Design the toothed pulley of a linear axis, 400 a year, for a 32 mm wide AT10 belt that wraps it by half a turn. It must pass 2,600 N at 236 N a tooth, move the belt at 3.5 m/s at 1,000 rpm or less, and ask no more than 110 N m of a gearbox whose locking bush, 40 mm outside, can enter from either side. It turns in two bearings of 50 mm bore and 16 mm width, whose outer faces are 69.7 mm apart in an 80 mm housing bore, with a 2.15 mm guide washer inside each; the belt loads it with up to 7,540 N in a fixed direction.

At 1,000 rpm, 3.5 m/s needs 210 mm a turn, so at least 21 teeth, and 236 N a tooth needs eleven in mesh. Twenty-two teeth meet both and ask 2,600 × 0.035 = 91 N m.

The part starts as AT10 toothed bar in 7075-T6. A collet grips the tooth tips while the bore and both journals are turned in one chucking, so they run true to the teeth. The toothed length is 33.4 mm, which leaves the belt 0.7 mm a side and fills the space between the washers.

The load stands still while the pulley turns, so a loose inner ring would creep; the journals are 50.02 mm for a press fit. The 40 H7 bore runs straight through without a keyway. The bush belongs under the teeth, where the wall is 11.75 mm, since the journals have only 5 mm.

The model, in CadQuery:

```python
"""Pulley. Its axis is z."""

import math
import cadquery as cq

WIDTH = 80  # of the housing, along the pulley's axis
LEAD = 0.5  # lead-in chamfer of bores and shaft ends
CENTRING = 2.5
TOOTH_ANGLE = 25
TEETH = 22
PULLEY_D, PULLEY_W = 68.2, 33.4
PULLEY_GAP, PULLEY_GAP_DEEP, PULLEY_ROOT_R, PULLEY_TIP_R = 5.3, 2.35, 0.5, 1.2  # AT10 groove: width at its floor, depth and radii
PULLEY_FLOOR = PULLEY_D / 2 - PULLEY_GAP_DEEP  # the belt's teeth bear here, and its lands stay clear of the pulley's tips
HUB_BORE = 40  # H7, straight through; the gearbox shaft's locking bush goes under the teeth, between the bearings
JOURNAL_D, JOURNAL_R = 50.02, 0.5  # m6, fine turned: the rings turn under load on a hollow aluminium hub
GROOVE_W = 2.65
HUB_L = WIDTH - 2 * (CENTRING + GROOVE_W)


def toothed_bar():
    """AT10 toothed bar; the middle of a groove lies on +x."""
    flare = 2 * PULLEY_GAP_DEEP * math.tan(math.radians(TOOTH_ANGLE))
    half = [(PULLEY_FLOOR, PULLEY_GAP / 2), (PULLEY_FLOOR + 2 * PULLEY_GAP_DEEP, PULLEY_GAP / 2 + flare)]
    groove = (
        cq.Workplane("XY")
        .polyline([(x, -y) for x, y in half] + half[::-1])
        .close()
        .extrude(PULLEY_W, both=True)
    )
    bar = cq.Workplane("XY").cylinder(PULLEY_W, PULLEY_D / 2)
    for i in range(TEETH):
        bar = bar.cut(groove.rotate((0, 0, 0), (0, 0, 1), i * 360 / TEETH))

    def radius(edge):
        return math.hypot(edge.Center().x, edge.Center().y)

    bar = bar.edges("|Z").filter(lambda e: radius(e) < PULLEY_D / 2 - 1).fillet(PULLEY_ROOT_R)
    return bar.edges("|Z").filter(lambda e: radius(e) > PULLEY_D / 2 - 0.01).fillet(PULLEY_TIP_R)


# hub and journals
pulley = toothed_bar().union(cq.Workplane("XY").cylinder(HUB_L, JOURNAL_D / 2))
pulley = (
    pulley.edges("%CIRCLE")
    .filter(lambda e: abs(e.radius() - JOURNAL_D / 2) < 1e-4 and abs(e.Center().z) < PULLEY_W / 2 + 1)
    .fillet(JOURNAL_R)
)
pulley = pulley.cut(cq.Workplane("XY").cylinder(2 * HUB_L, HUB_BORE / 2))
pulley = pulley.faces("<Z or >Z").edges().chamfer(LEAD)

result = pulley
```
